Each digit's tendon in a prosthetic hand ends in a knot inside the tip. This part holds the knot and passes its pull on. Datum: the shoulder in the tip's round pocket; forward is toward the fingertip.
- Pocket: 8 mm across ahead of the shoulder.
- Four fingers: a rubber nose closes the pocket 4.8 mm ahead. Behind the shoulder a coil spring, 6.5 mm outside and 4.5 mm inside, lies in a 6.8 mm bore and pushes the part forward. The part must be able to sink at least 3 mm, then stop on the shoulder.
- Thumb: the nose is 1.5 mm ahead, there is no spring, and the bore behind is 4.8 mm.
- Tendon: 1 mm braid, pull up to 190 N. Its knot needs room 3 mm across and 3 mm deep.
- The same part serves all five digits; 50 a year.

A knot pulled straight against printed nylon would dig in, so a small metal cup spreads its load. It is round throughout and turned from 6061-T6 bar.

The thumb's pocket sets the head's thickness at 1.5 mm. In the fingers the same head can then sink 3.3 mm. At 7.7 mm across it slides freely, yet overlaps the 6.8 mm bore by 0.45 mm all round. That ring is 10.2 mm² and would bear 19 MPa at 190 N; the compressed spring takes part of this.

The stem is 4.2 mm across and 3.5 mm long. It centres the spring and also fits the thumb's bore. The knot sits in a 3 mm hole, 3.2 mm deep, sunk from the front, so it does not touch the nose. The stem's wall is 0.6 mm there: 190 / 6.8 = 28 MPa. The tendon leaves through a 1.3 mm hole with a bevelled mouth.

The part in CadQuery (millimetres):

```python
"""Knot cup."""

import cadquery as cq

LEAD_IN = 0.3
DRILL_POINT = 0.3
CUP_HEAD = (7.7, 1.5)
CUP_STEM = (4.2, 3.5)
CUP_HOLE = 1.3
CUP_KNOT = (3, 3.2)

knot_d, knot_depth = CUP_KNOT
knot_floor = CUP_HEAD[1] - knot_depth

knot = (
    cq.Workplane("XZ")
    .polyline([
        (0, CUP_HEAD[1]),
        (knot_d / 2, CUP_HEAD[1]),
        (knot_d / 2, knot_floor),
        (0, knot_floor - DRILL_POINT * knot_d),
    ])
    .close()
    .revolve(360, (0, 0), (0, 1))
)

cup = (
    cq.Workplane("XY")
    .circle(CUP_HEAD[0] / 2)
    .extrude(CUP_HEAD[1])
    .faces("<Z")
    .workplane()
    .circle(CUP_STEM[0] / 2)
    .extrude(CUP_STEM[1])
    .faces("<Z")
    .chamfer(LEAD_IN)
    .faces("<Z")
    .workplane()
    .cskHole(CUP_HOLE, CUP_HOLE + 2 * LEAD_IN, 90)
    .cut(knot)
)

result = cup
```
